Keeps the outer ring of a slewing bearing in its housing while a robot arm tries to tip it out.

- Bearing outer ring: 106 outside, 95.5 inside, top level with the housing
- Housing: 120 outside
- Eight M3 screws on a 113 circle, the first at 22.5°, go through into the housing and beyond.
- A column foot, 94 across, turns inside this piece and must not touch it.
- A cable coupler with a flat nylon foot, 5 thick, stands on top, held by two neighbouring screws of the eight.
- Tilting moment from the arm: 130 N m
- Sheltered inside the hull
- One per robot, 20 robots a year

The clamp is a flat ring, and its bore is the main choice. It must press on the bearing's outer ring only and clear the turning foot. At 101 it overlaps the outer ring by 2.5 mm and leaves 3.5 mm round the foot.

The tilting moment lifts one side of the bearing with 130,000 / (π × 53²) = 15 N per millimetre of rim. That acts about 5 mm inside the screws and bends the ring like a short shelf. At 4 mm thick, less the 0.1 mm relief described below, the stress is about 29 MPa; half that thickness would see four times as much and let the bearing rock.

The outside follows the housing at 120. Eight 3.4 holes match its circle. At the middle of the contact, 103 across, the bearing lifts with at most 4 × 130 / (8 × 0.103) = 631 N for each screw. The clamp levers on its outer edge, 3.5 mm beyond the screws, so the most loaded one carries 631 × (5 + 3.5) / 3.5 = 1,530 N. An M3 screw of class 8.8, tightened to 2 kN, holds that. I mill the clamp from 6061-T6 plate, with a flat top for the coupler's foot.

With the bearing level with its housing, a clamp that is flat underneath may rest on the housing alone and leave the bearing loose. So I cut the underside back by 0.1 mm outside 105, and the 2 mm wide land that remains meets the bearing first. At 105 it stays off the housing even if the clamp sits 0.2 mm off centre on its screws. They then draw the outer edge down onto the housing, which takes about 150 N of each one's 2 kN and adds some 35 MPa round the bore; 6061-T6 bears that easily. Each bearing is measured in its seat, and if it lies low, the relief is cut deeper by as much.

The coupler's nylon foot can't bear 2 kN under an M3 head: on 14.7 mm² that is 136 MPa, well over nylon's strength, and two of the eight screws would go slack. I ask the coupler's designer to open its two holes to 5 mm and give each a steel sleeve, 5 outside, 3.2 inside and 5 long, to take the screw's force. It is pressed in lightly, as only 0.7 mm of nylon is left beside it. On the clamp the sleeve bears with 2,000 / 10.6 = 190 MPa, below the 275 MPa at which 6061-T6 yields.

The part in CadQuery (millimetres):

```python
"""Turret clamp."""

import cadquery as cq

TURRET_BEARING, TURRET_RING, TURRET_RING_PCD, CLAMP_T = (90, 106, 8), 120, 113, 4
CLAMP_RELIEF = 0.1                                    # over the housing, so that the clamp meets the bearing first
CLEAR = {2: 2.4, 2.5: 2.9, 3: 3.4, 4: 4.5, 5: 5.5, 6: 6.6}


def make_turret_clamp():
    inner = (TURRET_BEARING[1] - 5) / 2
    lip = (TURRET_BEARING[1] - 1) / 2
    outer = TURRET_RING / 2
    return (
        cq.Workplane("XZ")
        .polyline([
            (inner, 0),
            (lip, 0),
            (lip, CLAMP_RELIEF),
            (outer, CLAMP_RELIEF),
            (outer, CLAMP_T),
            (inner, CLAMP_T),
        ])
        .close()
        .revolve(360, (0, 0, 0), (0, 1, 0))
        .faces(">Z")
        .workplane(origin=(0, 0, 0))
        .polarArray(TURRET_RING_PCD / 2, 22.5, 360, 8)
        .hole(CLEAR[3])
    )


result = make_turret_clamp()
```
